The front castors of a sprayer are bolted on, so that they can be changed in the field. Each needs a seat on its outrigger. The datum is the castor's swivel axis.

- Two 30 mm square tubes cross above the seat. Their facing sides are 75 mm behind the axis and 65 mm ahead of it. The seat is welded to their undersides.
- The castor's top plate, 104 mm fore and aft by 116 mm across, comes up from below on four M10 bolts, spaced 72 × 86 mm in the same order.
- Worst load, when the wheel meets a root: a 300 N m tilt fore and aft together with 710 N upward.
- The seat must end within the tubes' far sides, 105 mm behind and 95 mm ahead.
- Mud and wet grass. Twenty a year.

The seat bridges 140 mm between the tubes and is bent by the tilt, so its thickness is the main choice.

The tilt gives 300 / 0.14 = 2,140 N at each tube, and the upward load adds about 330 N at the rear one. The rear bolts are 39 mm from that tube's edge, which makes 96 N m. Across 130 mm of plate less two 11 mm holes, 6 mm thickness gives about 150 MPa. At 4 mm it would be near 335, and S235 yields at 235.

I laser cut it from 6 mm S235, 180 × 130 mm. It laps 15 mm under the rear tube and 25 mm under the front one, enough for a weld along each. The outline and holes are symmetrical about the swivel axis, so the same plate fits either side of the machine and cannot be welded in the wrong way round.

The part in CadQuery (millimetres):

```python
"""Castor mount."""

import cadquery as cq

CLEAR = {3: 3.4, 4: 4.5, 5: 5.5, 6: 6.6, 8: 9, 10: 11, 12: 13.5, 16: 16.5}  # clearance holes
TUBE = 30
FRONT_POST_X = 1070
SWIVEL_X = 990
MOUNT_T = 6
MOUNT_W = 130
SWIVEL_BOLTS = (72, 86)


def plate(length, width, thickness, corner=3):
    """Flat plate about the origin, on z = 0."""
    return (
        cq.Workplane("XY")
        .box(length, width, thickness, centered=(True, True, False))
        .edges("|Z")
        .fillet(corner)
    )


def make_castor_mount():
    return (
        plate(2 * (FRONT_POST_X - SWIVEL_X) + TUBE - 10, MOUNT_W, MOUNT_T, corner=6)
        .faces(">Z")
        .workplane(origin=(0, 0, MOUNT_T))
        .rarray(*SWIVEL_BOLTS, 2, 2)
        .hole(CLEAR[10])
    )


result = make_castor_mount()
```
